This is the outer running rail in the U-turn of a floor-track loop for pallet vehicles.

Geometry: the centre line has a radius of 2,300 mm and covers 105°, starting square at the joint with a straight rail. Heights below are measured down from the running surface.

- It carries wheels 60 mm wide, up to 6 kN each when braking, at 35 m/min.
- Guide rollers 25 mm wide, centred 15.5 mm down, run on both sides of a head 60 mm wide.
- Safety hooks 6 mm thick pass 36 to 42 mm down, to within 22 mm of the centre line.
- M8 fittings hold on the flanks 66 and 92 mm down, in line with those of the straight rail.
- Eight M16 levelling studs enter the underside, 110 mm down, at 3° from the joint and every 14° after that.
- The section must match the straight rail's at the joint.

Needed: 200 a year, for indoor use with occasional drips.

Wheels, rollers and hooks cross the joint without a step only if the curve has the straight rail's section, so it starts as the same kind of 6063 extrusion: 60 × 110 mm, two T-slots and a hook groove in each flank, and a hollow core. A curve welded from plates would need all those running faces machined.

The bar is rolled while soft and then aged to T6. At this radius the outermost fibre stretches by 30 / 2300 = 1.3 %, and soft metal takes that with less force and springback. The arc is 4,215 mm long.

Eight M16 threads go through the 24 mm bottom wall after bending, so that their angles are right. The feet come out 562 mm apart; 6 kN midway makes 840 N m, about 11 MPa. The rail is anodised last.

The part in CadQuery (millimetres):

```python
"""Outer curve.

z is the height above the floor, with the running surface at 200. The curve's centre lies on the z axis, and the joint with the straight rail at +x.
"""

import math
import cadquery as cq

GAUGE = 900
RAIL_W, RAIL_FOOT, RAIL_TOP = 60, 90, 200
RAIL_SLOTS = (108, 134)  # heights of the T-slots in both flanks
RAIL_GROOVE, RAIL_GROOVE_DEEP = (155, 167), 16  # the anti-lift hooks run here
RAIL_FLOOR = 24  # bottom wall, tapped for the levelling studs
SLOT_OPEN, SLOT_LIP, SLOT_WIDE, SLOT_DEEP = 8.2, 3, 16.5, 11  # T-slot 8, for M8 slot nuts
CURVE_R = 1400
CURVE_ANGLE = 105
OUTER_FEET = range(3, 102, 14)


def t_slot(face, z):
    """Corners of a T-slot at height z in a flank that looks along +u, going upward."""
    low = [(face, -SLOT_OPEN / 2), (face - SLOT_LIP, -SLOT_OPEN / 2), (face - SLOT_LIP, -SLOT_WIDE / 2), (face - SLOT_DEEP, -SLOT_WIDE / 2)]
    return [(u, z + v) for u, v in low] + [(u, z - v) for u, v in low[::-1]]


def mirrored(half):
    return half + [(-u, v) for u, v in half[::-1]]


RAIL_HALF = RAIL_W / 2
RAIL_OUTLINE = mirrored([(RAIL_HALF, RAIL_FOOT), *t_slot(RAIL_HALF, RAIL_SLOTS[0]), *t_slot(RAIL_HALF, RAIL_SLOTS[1]),
                         (RAIL_HALF, RAIL_GROOVE[0]), (RAIL_HALF - RAIL_GROOVE_DEEP, RAIL_GROOVE[0]), (RAIL_HALF - RAIL_GROOVE_DEEP, RAIL_GROOVE[1]),
                         (RAIL_HALF, RAIL_GROOVE[1]), (RAIL_HALF, RAIL_TOP - 2), (RAIL_HALF - 2, RAIL_TOP)])
RAIL_HOLLOW = mirrored([(13, RAIL_FOOT + RAIL_FLOOR), (13, 145), (8, 150), (8, 171), (11, 174), (23, 174), (23, 191)])


def bent(corners, radius):
    """Sweeps a section round the curve's centre, from +x toward -y."""
    return (
        cq.Workplane("XZ")
        .polyline([(radius + u, v) for u, v in corners])
        .close()
        .revolve(CURVE_ANGLE, (0, 0, 0), (0, -1, 0))
    )


radius = CURVE_R + GAUGE
feet = [(radius * math.cos(math.radians(a)), -radius * math.sin(math.radians(a))) for a in OUTER_FEET]

stud_holes = (
    cq.Workplane("XY", origin=(0, 0, RAIL_FOOT))
    .pushPoints(feet)
    .circle(16 / 2)
    .extrude(RAIL_FLOOR)
)

result = bent(RAIL_OUTLINE, radius).cut(bent(RAIL_HOLLOW, radius)).cut(stud_holes)
```
